In a small robot arm, the output of the first-axis gear stands still. This part ties it to the cast aluminium base and lets the gear's oil out.

Datum: first axis, z = 0 at the pedestal.

- Base, entered from below: recess 177 mm across up to z = 13, then a 140 mm bore. Twelve M6 threads on a 160 mm circle, the first at 15° from x.
- Gear face at z = 24, rim 78 mm. Eleven even places on a 57 mm circle: a 5 mm dowel at +y, the rest M8 threads.
- Oil leaves a central 12 mm port and must reach an M8 valve at +y, z = 7.
- A cable bracket stands at z = 19 on two M4 screws at (±6, 54).
- The pedestal must not be touched.
- Worst load: one strike of 15 kN sideways at z = 213.
- Indoors, oily; 800 a year.

The strike puts 15 kN × 0.189 m = 2.8 kN m on the gear's screws. The worst of the ten M8 sees 2 × 2,800 / (10 × 0.0285) = 20 kN, so each needs at least that preload. Under a 13 mm head round a 9 mm hole this is about 290 MPa, too much for common aluminium. The plate is therefore C45, turned from bar, drilled and nickel plated.

It steps from 176 to 139.9 and 90 mm, to suit the recess, the bore and the gear. Its underside stays 1 mm above the pedestal. The M8 heads are sunk 9 mm, which leaves 14 mm of steel beneath them; the M6 heads are sunk 6.5 mm.

A 2 mm deep register takes the gear's rim. It is eased to 78.04 mm so that rim and dowel enter together. An 18 mm well under the port meets a cross drilling to the M8 valve thread, and a shallow seat round the well takes an O-ring.

The part in build123d (millimetres):

```python
"""Floor plate."""

import math
from typing import NamedTuple
from build123d import *

LEAD = 0.5
PILOT_PLAY = 0.04
PITCH = {3: 0.5, 4: 0.7, 5: 0.8, 6: 1, 8: 1.25, 10: 1, 12: 1.75, 16: 1.5, 20: 1.5, 22: 1, 25: 1}
CLEAR = {3: 3.4, 4: 4.5, 5: 5.5, 6: 6.6, 8: 9}
COUNTERBORE = {3: 6, 4: 8, 5: 10, 6: 11, 8: 14}
NEAR, FAR, UP, DOWN, BACK, FRONT = (Vector(v) for v in ((0, -1, 0), (0, 1, 0), (0, 0, 1), (0, 0, -1), (1, 0, 0), (-1, 0, 0)))


class Reducer(NamedTuple):
    """A strain wave unit: output face at z = 0, input face at z = length."""
    d: float
    length: float
    nose: float
    step: float
    pcd: float
    count: int
    screw: int
    out_d: float
    out_length: float
    out_pcd: float
    out_count: int
    out_screw: int
    mouth: float
    cam: tuple
    hub: tuple
    shaft: float
    set_screw: tuple
    dowel: str


class Turned(NamedTuple):
    """A round piece along z from start; each step is (diameter, where it ends)."""
    start: float
    outside: list
    inside: list = []
    point: tuple = ()  # a cone on the last step: its length and its smallest diameter


SIZE_32 = Reducer(112, 43, 96, 13, 104, 18, 4, 78, 16, 57, 10, 8, 86, (80, 28, 38), (30, 18, 38), 14, (), "Dowel")
DOWELS = {"Dowel": (5, 12), "Small dowel": (3, 8)}
DRAIN_WELL, DRAIN_RING, DRAIN_Z, DRAIN_THREAD = 18, (19, 1.5), 7, 8  # J1's oil runs through the floor plate to a valve on the far side of the foot
FLOOR_SEAT_Z = 13
FLOOR_PCD = 160
J1_OUTPUT_Z = 24
FLOOR_REGISTER = SIZE_32.out_d + PILOT_PLAY  # eased, so that the reducer's pilot and its dowel enter together
FLOOR_PLATE = Turned(1, [(176, FLOOR_SEAT_Z), (139.9, 19), (90, 26)], [(0, J1_OUTPUT_Z), (FLOOR_REGISTER, 26)])
BRACKET_Y = 68
BRACKET_HOLES = [(-6, -14), (6, -14)]


def frame(at, way, along=None):
    """A place whose z points along way."""
    return Plane(at, along or (FAR if abs(Vector(way).X) > 0.9 else BACK), way).location


J1_AT = Pos(0, 0, J1_OUTPUT_Z)


def polar(r, degrees):
    return r * math.cos(math.radians(degrees)), r * math.sin(math.radians(degrees))


def spot(place, *xyz):
    return (place * Pos(*xyz)).position


def ring(place, pcd, count, z=0):
    """A bolt circle that starts half a pitch from x."""
    return [spot(place, *polar(pcd / 2, (k + 0.5) * 360 / count), z) for k in range(count)]


def output_holes(place, gear, z=0):
    """The evenly spaced holes in a reducer's output: the dowel's, on y, and then the screws'."""
    return [spot(place, *polar(gear.out_pcd / 2, 90 + k * 360 / (gear.out_count + 1)), z) for k in range(gear.out_count + 1)]


def spun(profile, place=Location()):
    """A solid of revolution from (r, z) corners."""
    return Solid.revolve(Face(Wire.make_polygon([(*polar(r, 37), z) for r, z in profile])), 360, Axis.Z).moved(place)


def flank(turned, inside=False):
    """The (r, z) corners of a turned piece's outside or bore, with a lead-in on every edge that stands out."""
    steps, way = (turned.inside, -1) if inside else (turned.outside, 1)
    points, start = [], turned.start
    for k, (d, end) in enumerate(steps):
        other = turned.outside if inside else turned.inside or [(0, 0)]
        drops = [way * (d - steps[n][0]) / 2 if 0 <= n < len(steps) else abs(d - other[0 if n < 0 else -1][0]) / 4 for n in (k - 1, k + 1)]
        first, last = (0 if not d or drop < 0.5 else 0.3 if min(drop, end - start) < 1.5 else LEAD for drop in drops)
        points += [(d / 2 - way * first, start), (d / 2, start + first)][not first:] + [(d / 2, end - last), (d / 2 - way * last, end)][not last:]
        start = end
    return [*points[:-2], (d / 2, end - turned.point[0]), (turned.point[1] / 2, end)] if turned.point and points else points


def section(turned):
    bore = flank(turned, True) or [(0, turned.start), (0, turned.outside[-1][1])]
    return Face(Wire.make_polygon([(r, 0, z) for r, z in flank(turned) + bore[::-1]]))


class Seat(NamedTuple):
    """A bore; cored is the hole that is there before, and a lead-in marks a fit."""
    at: Vector
    way: Vector
    d: float
    depth: float
    cored: float = 0
    lead: float = 0

    def solids(self):
        r = self.d / 2
        mouth = [(r, -self.lead), (r + self.lead, 0)] if self.lead else [(r, 0)]
        return [spun([(0, -self.depth), (r, -self.depth), *mouth, (0, 0)], frame(self.at, self.way))]


class Holes(NamedTuple):
    """Drilled, "tapped", "reamed" or "jig reamed" holes; sunk is the depth of a counterbore for a screw's head, point the drill's angle."""
    points: list
    way: Vector
    d: float
    depth: float
    kind: str = "drilled"
    through: bool = False
    sunk: float = 0
    point: float = 140

    @property
    def drill(self):
        return round(self.d - {"drilled": 0, "tapped": PITCH.get(self.d), "reamed": 0.2, "jig reamed": 0.2}[self.kind], 2)

    @property
    def drilled(self):
        return self.depth + (0.5 if self.through else {"drilled": 0, "tapped": 3 * PITCH.get(self.d, 0), "reamed": 1, "jig reamed": 0}[self.kind])

    @property
    def head(self):
        return COUNTERBORE[next(m for m in CLEAR if CLEAR[m] == self.d)]

    def solids(self):
        r, core, tip = self.d / 2, self.drill / 2, self.drilled + self.drill / 2 * math.tan(math.radians(90 - self.point / 2))
        mouth = [(self.head / 2, 0), (self.head / 2, -self.sunk), (r, -self.sunk)] if self.sunk else [(r, 0)]
        foot = [(r, -self.drilled), (0, -self.drilled)] if self.through else [(r, -self.depth), (core, -self.depth), (core, -self.drilled), (0, -tip)]
        return [spun(list(dict.fromkeys([(0, 0), *mouth, *foot])), frame(p, self.way)) for p in self.points]


def machine(features):
    for feature in features:
        add(feature.solids(), mode=Mode.SUBTRACT)


BRACKET_AT, DRAIN_AT = Pos(0, BRACKET_Y, 19), frame((0, FLOOR_PLATE.outside[0][0] / 2, DRAIN_Z), FAR)
FLOOR_PLATE_CUTS = [Holes(ring(Location(), FLOOR_PCD, 12, 1), DOWN, CLEAR[6], 12, through=True, sunk=6.5),
                    Holes(output_holes(Location(), SIZE_32, 1)[1:], DOWN, CLEAR[8], 23, through=True, sunk=9),
                    Holes(output_holes(J1_AT, SIZE_32)[:1], UP, DOWELS["Dowel"][0], 7, "reamed"),
                    Holes([spot(BRACKET_AT, x, y, 0) for x, y in BRACKET_HOLES], UP, 4, 8, "tapped"),
                    Seat((0, 0, J1_OUTPUT_Z), UP, DRAIN_RING[0] + 2 * DRAIN_RING[1] + 0.2, 0.8 * DRAIN_RING[1]),
                    Holes([(0, 0, J1_OUTPUT_Z)], UP, DRAIN_WELL, J1_OUTPUT_Z - DRAIN_Z),
                    Holes([DRAIN_AT.position], FAR, DRAIN_THREAD - PITCH[DRAIN_THREAD], DRAIN_AT.position.Y - DRAIN_WELL / 2 + 0.7),
                    Holes([DRAIN_AT.position], FAR, DRAIN_THREAD, 10, "tapped")]

with BuildPart() as plate:
    revolve(section(FLOOR_PLATE), Axis.Z)
    machine(FLOOR_PLATE_CUTS)

result = plate.part
```
